This lever lies across the front of a disk carrier. It plugs the drive in, pushes it out and latches.

Datum: hinge axis; x into the unit, y toward the bay wall. Positions are with the lever shut.

- Hinge: 3 mm pin, ears 22.9 mm apart, 50° of swing to a stop that meets the part behind the bar. A 4.5 mm spring round the pin, 4.5 long, pushes off the upper ear.
- Fixed bar: x −7.3 to −1.8, from y 8.8 outward; 3 mm deep opening behind it, free to y 13.8 ahead of it.
- Carrier: edges at x −3.5, slanting back by 40° from y 1.3 outward to clear the swing, and stepping back to x 2.7 beyond y −70.5; stop at x −5, y −64.2.
- Latch window: through a wall at x 4.3 to 6.5, y −72.1 to −69.8, 16 high.
- Face: x −9.5, 29 high; finger room from y −79.

Plug force 45 N, hand 25 N, release 4 to 12 N. Pass air through 650 mm². V-0, 200,000 yearly.

The bar sits between a toe and a tail: the toe pulls the carrier in, the tail pushes it out. With the lip 79 mm from the pivot, 45 N at the bar takes about 5 N near shut. The toe reaches 11.3 mm, and its rounded tip clears the bar at 50°.

I mould it in PC-ABS V-0, opening square to the face, with slides for toe, barb and pivot. The latch leaf is part of the moulding and points along the opening direction. It is 1.2 mm thick at the root. About 8 N on its trigger frees the 0.9 mm hook, and the window stops it with the strain just under 1.2%.

A hand pulling 25 N against the open stop loads the toe with 190 N. Its 3.3 mm root then sees 30 MPa.

Crossed bars 1.2 mm wide form the grille: they pass about 800 mm² of air and stiffen the lever against twisting. A pocket in the hub holds the spring.

CAD program (FreeCAD, mm):

```python
"""Lever."""

import FreeCAD as App
import Part
from FreeCAD import Vector
from math import cos, radians, sin, tan

WALL, RIB, EDGE_R, PLAY = 2.2, 1.3, 0.5, 0.2
FINE_DRAFT = 0.6
LEAN = 0.1
HEIGHT, FACE, BACK = 29, -166, -150
PIVOT_X = -156.5
PIVOT_Y = 47.5
EAR_R = 3.5
BLOCK_SLANT = 16
TONGUE_X = -161.5
TONGUE_Y = -16.7
VENT_PITCH = 10
CELLS, BAR = 6, 1.2  # the grille's crossed bars also stiffen the lever against twisting
GRILLE_Y = 14
RAIL_OUT = 56
LEVER_FACE, LENGTH, TAIL = FACE - PIVOT_X, 79, RAIL_OUT - PIVOT_Y
PLATE_BACK, RIB_EDGE, TAIL_KNEE = LEVER_FACE + WALL, -EAR_R - 0.3, (-6, 5)
HEAD_FROM, HEAD_TO, HEAD_BACK = -66, -71, 2.3
BEAM_H, BEAM_BACK, END_PLAY = 22.6, ((-1, -21), (-2.5, -56)), 0.15  # the beam that runs between the ears
HUB_R, HUB_FRONT, HUB_WEB = 3.9, -3.5, -2.2
TOE_REACH, TOE_FACE, TOE_BACK, TOE_ROOT, TOE_R = 11.3, -1.8, 0.5, 1.4, 1.1
LEAF_Y = -72
LEAF_ROOT = 1.2
LEAF_END = 0.95
LEAF_TIP = 8.1
LEAF_H = 14
BARB_X = BACK - PIVOT_X + PLAY / 2
BARB = 1.1
BARB_LAND = 0.3
TRIGGER_X, TRIGGER_T, TRIGGER_END = 1, 1.6, -79.5
BARB_Y = LEAF_Y + (LEAF_ROOT - LEAF_END) / 2
PIN_D = 3
PIN_BORE = PIN_D + PLAY
SPRING_D = 4.5
SPRING_FITTED = 4.5
SPRING_BORE, SPRING_Z = SPRING_D + 0.3, (HEIGHT + BEAM_H) / 2 + END_PLAY - SPRING_FITTED


def slope(angle):
    return tan(radians(angle))


def outline(points):
    """A polygon with rounded corners; a third number is that corner's own radius."""
    corners = [Vector(p[0], p[1], 0) for p in points]
    runs = []
    for i, (x, y, *own) in enumerate(points):
        corner = corners[i]
        if own:
            radius = own[0]
            back = (corners[i - 1] - corner).normalize()
            ahead = (corners[(i + 1) % len(corners)] - corner).normalize()
            half = back.getAngle(ahead) / 2
            reach = radius / tan(half)
            middle = corner + (back + ahead).normalize() * (radius / sin(half) - radius)
            runs.append([corner + back * reach, middle, corner + ahead * reach])
        else:
            runs.append([corner])
    edges = []
    for before, run in zip(runs[-1:] + runs[:-1], runs):
        edges.append(Part.LineSegment(before[-1], run[0]).toShape())
        if len(run) == 3:
            edges.append(Part.Arc(*run).toShape())
    return Part.Wire(edges)


def drafted(plan, height, root, angle):
    """A plan outline, extruded about the front's mid height: so high at x = root, and drafted to be lower toward +x."""
    side_view = [Vector(root + x, -2 * LENGTH, HEIGHT / 2 + side * (height / 2 - x * slope(angle)))
                 for x, side in ((-20, 1), (20, 1), (20, -1), (-20, -1))]
    envelope = Part.Face(Part.makePolygon(side_view + side_view[:1])).extrude(Vector(0, 4 * LENGTH, 0))
    block = Part.Face(plan).extrude(Vector(0, 0, 3 * HEIGHT)).translated(Vector(0, 0, -HEIGHT))
    return block.common(envelope)


def cores(outlines, placement, depth):
    """Cutters from outlines on a plane, drafted to widen along its normal."""
    solids = []
    for start in outlines:
        end = start.makeOffset2D(depth * slope(FINE_DRAFT), 2).Wires[0].translated(Vector(0, 0, depth))
        solids.append(Part.makeLoft([start, end], True, True))
    cutters = Part.makeCompound(solids)
    cutters.Placement = placement
    return cutters


def grille():
    """The lever's vents as seen from behind: two rows of squares on their corners, and those between them."""
    side = VENT_PITCH * cos(radians(45)) - BAR
    reach = side * cos(radians(45))
    frame = Part.makePlane(CELLS * VENT_PITCH, 2 * VENT_PITCH, Vector(-CELLS * VENT_PITCH / 2, -VENT_PITCH, 0))
    vents = []
    for columns, rows in ((CELLS, 2), (CELLS + 1, 3)):
        for column in range(columns):
            for row in range(rows):
                x = (column - (columns - 1) / 2) * VENT_PITCH
                y = (row - (rows - 1) / 2) * VENT_PITCH
                square = Part.makePolygon([Vector(x + reach, y, 0), Vector(x, y + reach, 0), Vector(x - reach, y, 0),
                                           Vector(x, y - reach, 0), Vector(x + reach, y, 0)])
                vent = Part.Face(square).common(frame).Faces[0]
                vents.append(outline([(v.X, v.Y, EDGE_R) for v in vent.OuterWire.OrderedVertexes]))
    return vents


thin = LEVER_FACE + RIB

# Face plate with two side ribs that deepen into the head; one end is the finger lip, the other the tail
head_end = -LENGTH + (HEAD_BACK - LEVER_FACE) * slope(BLOCK_SLANT)
lever = drafted(outline([(LEVER_FACE, TAIL), (thin, TAIL), (*TAIL_KNEE, 3), (RIB_EDGE, 0, 3), (RIB_EDGE, HEAD_FROM, EDGE_R),
                         (HEAD_BACK, HEAD_TO, 1), (HEAD_BACK, head_end, 1), (LEVER_FACE, -LENGTH)]), HEIGHT, LEVER_FACE, FINE_DRAFT)
front = min(lever.Faces, key=lambda f: f.CenterOfMass.x)
lever = lever.makeFillet(EDGE_R, front.Edges)
hollow = drafted(outline([(thin, TAIL + 1), (PLATE_BACK, HUB_R + 1, 4), (PLATE_BACK, LEAF_Y - 3, 10), (thin, -LENGTH - 1),
                          (LEAF_TIP, -LENGTH - 1), (LEAF_TIP, TAIL + 1)]), HEIGHT - 2 * RIB, PLATE_BACK, -FINE_DRAFT)
hollow = hollow.makeFillet(EDGE_R, [e for e in hollow.Edges
                                    if abs(e.CenterOfMass.x - PLATE_BACK) < 0.001 and e.BoundBox.YLength > LENGTH / 2])
lever = lever.cut(hollow)

# Beam: from the toe and the hub to an end wall that stops on the tongue
stop, end = TONGUE_X - PIVOT_X, TONGUE_Y - PIVOT_Y
lever = lever.fuse(drafted(outline([
    (PLATE_BACK, HUB_R), (TOE_FACE - LEAN, HUB_R, 1), (TOE_FACE, TOE_REACH, TOE_R), (TOE_BACK, TOE_REACH, TOE_R),
    (TOE_ROOT, HUB_R - PLAY, 1), (HUB_R, HUB_R * slope(30), HUB_R), (HUB_R, -HUB_R, HUB_R), *BEAM_BACK,
    (stop, end + 1), (stop, end - RIB / 2), (PLATE_BACK, end - RIB / 2 - LEAN / 2)]), BEAM_H, 0, FINE_DRAFT))
grille_plane = App.Placement(Vector(LEVER_FACE, GRILLE_Y - PIVOT_Y, HEIGHT / 2), App.Rotation(Vector(1, 1, 1), 120))
lever = lever.cut(cores(grille(), grille_plane, HUB_R - LEVER_FACE + 1))

# Hub: cored out behind the plate, and bored for the pin and the spring
core_x, core_y = (BEAM_H - 2 * RIB) / 2, (HUB_FRONT - PLATE_BACK) / 2
hub_core = outline([(-core_x, -core_y, EDGE_R), (core_x, -core_y, EDGE_R), (core_x, core_y, EDGE_R), (-core_x, core_y, EDGE_R)])
hub_plane = App.Placement(Vector((PLATE_BACK + HUB_FRONT) / 2, HUB_WEB, HEIGHT / 2), App.Rotation(Vector(1, 1, 1), -120))
lever = lever.cut(cores([hub_core], hub_plane, TAIL - HUB_WEB))
lever = lever.cut(Part.makeCylinder(PIN_BORE / 2, HEIGHT))
lever = lever.cut(Part.makeCylinder(SPRING_BORE / 2, HEIGHT - SPRING_Z, Vector(0, 0, SPRING_Z)))

# Latch leaf with its trigger, its barb and a rounded root
trigger, crest = TRIGGER_X + TRIGGER_T, BARB_Y - BARB
lever = lever.fuse(drafted(outline([
    (PLATE_BACK, LEAF_Y), (TRIGGER_X, BARB_Y, EDGE_R), (TRIGGER_X + LEAN, TRIGGER_END, EDGE_R), (trigger - LEAN, TRIGGER_END, EDGE_R),
    (trigger, BARB_Y, EDGE_R), (BARB_X, BARB_Y), (BARB_X, crest), (BARB_X + BARB_LAND, crest), (LEAF_TIP, BARB_Y),
    (LEAF_TIP, BARB_Y + LEAF_END), (PLATE_BACK, LEAF_Y + LEAF_ROOT)]), LEAF_H, PLATE_BACK, FINE_DRAFT))
leaf_root = App.BoundBox(PLATE_BACK - 0.1, LEAF_Y - 0.1, 0, PLATE_BACK + 0.1, LEAF_Y + LEAF_ROOT + 0.1, HEIGHT)
lever = lever.makeFillet(EDGE_R, [e for e in lever.Edges
                                  if leaf_root.isInside(e.CenterOfMass) and e.BoundBox.ZLength > LEAF_H / 2])

result = lever
Part.show(result)
```
